Please design the middle gear of a floor robot's drive. It turns freely on a fixed 2 mm steel pin and reduces 3:1 on both sides, with module 0.5, a 20-degree pressure angle and 12 mm between centres.

Heights are from the boss it rests on. It is driven by a 12-tooth acetal pinion, profile shift +0.3, whose teeth are free from 3.4 to 6.9 mm. It drives a 36-tooth acetal wheel, shift -0.3, between 0.4 and 2.9 mm. That wheel's 4.6 mm hub goes on up to 5.8 mm. Face teeth hang over part of our gear at 6.9 mm, a small stop pad points down to 6.5 mm at 4.5 mm from the pin's axis, and the roof is at 9.7 mm.

It turns at about 890 rpm and sees up to 27 mN m if the motor stalls. The box is greased. Yearly need: 200,000.

Two 3:1 steps at 12 mm centres call for 36 teeth above and 12 below, so I mould both sets as one piece. PA6 runs against the acetal of both mates.

The lower teeth are 3.6 mm wide and cover the driven wheel. The upper wheel is 2.5 mm wide. Its profile is shifted inward by 0.3 module to suit its mate, which makes it 18.7 mm across, so it passes the neighbouring hub with 0.35 mm to spare.

At stall the small teeth push with 27 / 3 = 9 N, by Lewis 9 / (2.5 x 0.5 x 0.3) = 24 MPa.

A hub carries the 2.15 mm bore up to a length of 9 mm, which limits tilting on the pin. It ends 0.7 mm under the roof, enough for the gate's stub. The wheel's flat top lies 0.4 mm under the stop pad, so the gear can't rise into the face teeth when the robot is turned over.

The model, in CadQuery:

```python
"""Reduction gear."""

import math
import cadquery as cq


def polar(radius, angle):
    return radius * math.cos(math.radians(angle)), radius * math.sin(math.radians(angle))


DRAFT = 1
LEAD_IN = 0.3
SHAFT_RUN = 2.15
MODULE, PRESSURE, BACKLASH, SHIFT = 0.5, math.radians(20), 0.08, 0.3
PINION_TEETH = 12
WHEEL_TEETH = 36
PINION_W = 3.6
WHEEL_W = 2.5
GEAR_HUB = 4.6
CASE_ROOF = 40.3
REDUCTION_Z = 30.7
GATE_ROOM = 0.6  # over the hub, for the gate's stub; REDUCTION_Z is 0.1 above the boss, so 0.7 is free when the gear rests on it
COMPOUND_H = CASE_ROOF - GATE_ROOM - REDUCTION_Z


def involute(angle):
    return math.tan(angle) - angle


def tooth_thickness(module, shift):
    return module * (math.pi / 2 + 2 * shift * math.tan(PRESSURE)) - BACKLASH / 2


def half_tooth(teeth, shift, radius):
    """Half the angle that a spur tooth fills at a radius."""
    base = MODULE * teeth / 2 * math.cos(PRESSURE)
    return tooth_thickness(MODULE, shift) / (MODULE * teeth) + involute(PRESSURE) - involute(math.acos(min(base / radius, 1)))


def toothed(plane, teeth, root, flank):
    """A gear's outline, with a tooth on +x, from three (radius, half angle) points of a flank."""
    pitch = 360 / teeth
    foot = math.degrees(flank[0][1])
    outline = plane.moveTo(*polar(root, -foot))
    for middle in (k * pitch for k in range(teeth)):
        up, down = ([polar(r, middle + side * math.degrees(a)) for r, a in flank] for side in (-1, 1))
        outline = (
            outline.lineTo(*up[0])
            .threePointArc(up[1], up[2])
            .lineTo(*down[2])
            .threePointArc(down[1], down[0])
            .lineTo(*polar(root, middle + foot))
            .lineTo(*polar(root, middle + pitch - foot))
        )
    return outline.close()


def spur(plane, teeth, shift):
    r = MODULE * (teeth / 2 + shift)
    root, tip = r - 1.25 * MODULE, r + MODULE
    low = MODULE * teeth / 2 * math.cos(PRESSURE)
    return toothed(plane, teeth, root, [(x, half_tooth(teeth, shift, x)) for x in (low, low + 0.4 * (tip - low), tip)])


bore = SHAFT_RUN

pinion = spur(cq.Workplane("XY"), PINION_TEETH, SHIFT).extrude(PINION_W)
wheel = spur(cq.Workplane("XY", origin=(0, 0, PINION_W)), WHEEL_TEETH, -SHIFT).extrude(WHEEL_W)
hub = (
    cq.Workplane("XY", origin=(0, 0, PINION_W + WHEEL_W))
    .circle(GEAR_HUB / 2)
    .extrude(COMPOUND_H - PINION_W - WHEEL_W, taper=DRAFT)
)

# A cored hole with a lead-in at its mouth; straight where it grips or bears.
hole = (
    cq.Workplane("XZ")
    .polyline([(0, 0), (bore / 2 + LEAD_IN, 0), (bore / 2, LEAD_IN), (bore / 2, COMPOUND_H), (0, COMPOUND_H)])
    .close()
    .revolve(360, (0, 0), (0, 1))
)

result = pinion.union(wheel).union(hub).cut(hole)
```
